- Chain wheel and brake shaft of a hand hoist, in one piece.
- Datum: axis Y, chain plane y=0 (mm).
- Chain: 6.35 wire, 19.1 pitch, 20.3 wide; 6.67 kN. Chain torque at most 130 N m.
- Bearings: 18 bore, y=-32 to -14; 45 bore, y=15.7 to 25.7. A 45 mm seal follows, to y=34.
- Enters from behind through the 45 bore; held in front by a 1.5 washer and an 18 × 1.2 circlip.
- Brake: 66 mm disc against a face at y=40; ratchet bush, 25 bore, y=43 to 50.2.
- Hub: Tr 24 × 15 (P3), left hand, nut thread to y=81.5; clamps with 10.4 kN.
- Stop plate on a 14 mm square, from y=83.5; M8 end screw at y=92.
- 3,000 yearly.

Torque decides the number of pockets. Three draw in 114.6 mm a turn, which gives 122 N m; four would give 162 and break the limit.

Flat links lie in the pockets, on a floor 11.5 mm from the axis, and push on vee-shaped flanks that slope at 45°. Upright links run in a 7.5 mm groove. They reach in to 8.2 mm, so the core can be no more than 16 mm across. The front bearing's 3.2 kN at 23 mm bends it to about 185 MPa.

The wheel is 42 mm across, so it passes the rear bearing's bore. Behind it the shaft steps up to the 45 mm journal and a 5 mm flange for the disc, then down to the ratchet's seat and the thread. A 20 mm relief lets the thread tool run out.

I use 16MnCr5: upset forged, turned, pockets milled, then case hardened, because chain and bushes rub on it. Journals and brake face are ground afterwards.

CAD program (CadQuery, mm):

```python
"""Load sheave."""

from math import atan2, ceil, cos, radians, sin, sqrt, tan
import cadquery as cq

WIRE, PITCH, LINK_W = 6.35, 19.1, 20.3
FLAT_SPAN, UPRIGHT_SPAN = PITCH + WIRE, PITCH - WIRE - 0.04  # from joint to joint
POCKETS = 3
PITCH_R = sqrt((FLAT_SPAN**2 + UPRIGHT_SPAN**2 + FLAT_SPAN * UPRIGHT_SPAN) / 3)
ROOM_Y = 14
FLANGE_Y = 40
FLANGE_T = 5
DISC_T = 3
RATCHET_T = 7.5
RATCHET_Y = FLANGE_Y + DISC_T
HUB_Y = RATCHET_Y + RATCHET_T + DISC_T
BUSH_Y = 15.7
SMALL_BUSH, LARGE_BUSH, RATCHET_BUSH = (18, 24, 18), (45, 51, 10), (25, 32, RATCHET_T - 0.3)  # the small one to ISO 2795
PLAY = 0.05
SHEAVE_START, SHEAVE_END, SHEAVE_R, SHEAVE_Y, CORE_R, GROOVE_W = -38, 92, 21, 13, 8, 7.5
POCKET_W, POCKET_PLAY, POCKET_VEE, POCKET_SLOPE, POCKET_CORNER = 22, 0.5, 45, 45, 5.6
POCKET_FLOOR = sqrt(PITCH_R**2 - FLAT_SPAN**2 / 4) - WIRE / 2 - 0.02
CLIP_Y, CLIP_GROOVE = -33.6, (17, 1.3)  # DIN 471, 18 x 1.2
BRAKE_D = 66
THREAD_D, THREAD_PITCH, THREAD_LEAD, THREAD_DEPTH, THREAD_TIP, THREAD_ANGLE = 24, 3, 15, 1.75, 1.1, 30
RELIEF_D, THREAD_Y, SQUARE_Y, SQUARE = 20, 57.5, 83.5, 14
CAP_TAP = (8, 6.8, 14, 17)


def across(y):
    """The workplane at depth y, seen from the front: a positive extrusion comes forward."""
    return cq.Workplane("XZ", origin=(0, y, 0))


def turned(profile):
    """The solid that a list of (radius, place) sweeps about Y."""
    return cq.Workplane("XY").polyline(profile).close().revolve(360, (0, 0, 0), (0, 1, 0))


def ring(d, outer, y0, y1):
    return turned([(d / 2, y0), (outer / 2, y0), (outer / 2, y1), (d / 2, y1)])


def sheave_profile():
    """Radius and place from the front end to the square's end."""
    small, large, seat = ((bush[0] - PLAY) / 2 for bush in (SMALL_BUSH, LARGE_BUSH, RATCHET_BUSH))
    shoulder, corner = 0.2 - ROOM_Y, SQUARE / sqrt(2)
    return [(small - 0.5, SHEAVE_START), (small, SHEAVE_START + 0.5), (small, shoulder), (11.5, shoulder), (11.5, -SHEAVE_Y), (SHEAVE_R, -SHEAVE_Y),
            (SHEAVE_R, SHEAVE_Y - 1), (large, BUSH_Y - 0.5), (large, FLANGE_Y - FLANGE_T), (BRAKE_D / 2, FLANGE_Y - FLANGE_T), (BRAKE_D / 2, FLANGE_Y),
            (seat, FLANGE_Y), (seat, HUB_Y - 0.5), (THREAD_D / 2, HUB_Y - 0.5), (THREAD_D / 2, SQUARE_Y - 2), (corner, SQUARE_Y), (corner, SHEAVE_END)]


def thread_grooves(crest, y, length):
    """The brake thread's grooves, cut inward from the crest's diameter; one of them starts on +X at y."""
    root, mouth = crest / 2 - THREAD_DEPTH, crest / 2 + 0.2
    flare = THREAD_TIP / 2 + (mouth - root) * tan(radians(THREAD_ANGLE / 2))
    helix = cq.Wire.makeHelix(THREAD_LEAD, THREAD_LEAD, root, lefthand=True)
    one_turn = (
        cq.Workplane("XZ")
        .polyline([(root, -THREAD_TIP / 2), (root, THREAD_TIP / 2), (mouth, flare), (mouth, -flare)])
        .close()
        .sweep(cq.Workplane(obj=helix), isFrenet=True)
        .rotate((0, 0, 0), (1, 0, 0), -90)
    )
    return [one_turn.translate((0, y + i * THREAD_PITCH, 0)) for i in range(-THREAD_LEAD // THREAD_PITCH - 1, ceil(length / THREAD_PITCH) + 1)]


def pocket_corners():
    """The floor of a pocket, across and along the chain."""
    a = radians(POCKET_VEE)
    slope = atan2(tan(radians(POCKET_SLOPE)), cos(a))
    nose = (FLAT_SPAN + WIRE - LINK_W) / 2 + (LINK_W - WIRE + WIRE * tan(slope / 2)) / 2 / cos(a) + POCKET_PLAY
    side = nose - POCKET_W / 2 * tan(a)
    return [(0, nose), (POCKET_W / 2, side), (POCKET_W / 2, -side), (0, -nose), (-POCKET_W / 2, -side), (-POCKET_W / 2, side)]


profile = sheave_profile()
screw_end = turned([(0, THREAD_Y), (THREAD_D / 2, THREAD_Y), *profile[-3:], (0, SHEAVE_END)])
for groove in thread_grooves(THREAD_D, THREAD_Y, SQUARE_Y - THREAD_Y):
    screw_end = screw_end.cut(groove)

floor = cq.Face.makeFromWires(cq.Wire.makePolygon([cq.Vector(POCKET_FLOOR, y, z) for y, z in pocket_corners()], close=True))
floor = floor.fillet2D(POCKET_CORNER, floor.Vertices())
pocket = cq.Workplane("XY")
for angle in (POCKET_SLOPE - 90, 0, 90 - POCKET_SLOPE):
    way = cq.Vector(cos(radians(angle)), 0, -sin(radians(angle)))
    pocket = pocket.union(cq.Workplane(obj=cq.Solid.extrudeLinear(floor, way * SHEAVE_R)))

sheave = turned([(0, SHEAVE_START), *profile[:-4], (RELIEF_D / 2, HUB_Y - 0.5), (RELIEF_D / 2, THREAD_Y), (0, THREAD_Y)])
for d, y0, y1 in ((CLIP_GROOVE[0], CLIP_Y - CLIP_GROOVE[1], CLIP_Y), (2 * CORE_R, -GROOVE_W / 2, GROOVE_W / 2)):
    sheave = sheave.cut(ring(d, 2 * SHEAVE_R + 1, y0, y1))
for i in range(POCKETS):
    sheave = sheave.cut(pocket.rotate((0, 0, 0), (0, 1, 0), i * 360 / POCKETS))
sheave = sheave.union(screw_end)
sheave = sheave.cut(across(SHEAVE_END).circle(THREAD_D / 2).rect(SQUARE, SQUARE).extrude(SHEAVE_END - SQUARE_Y))
for d, depth in (CAP_TAP[0::2], CAP_TAP[1::2]):
    sheave = sheave.cut(across(SHEAVE_END).circle(d / 2).extrude(depth))

result = sheave
```
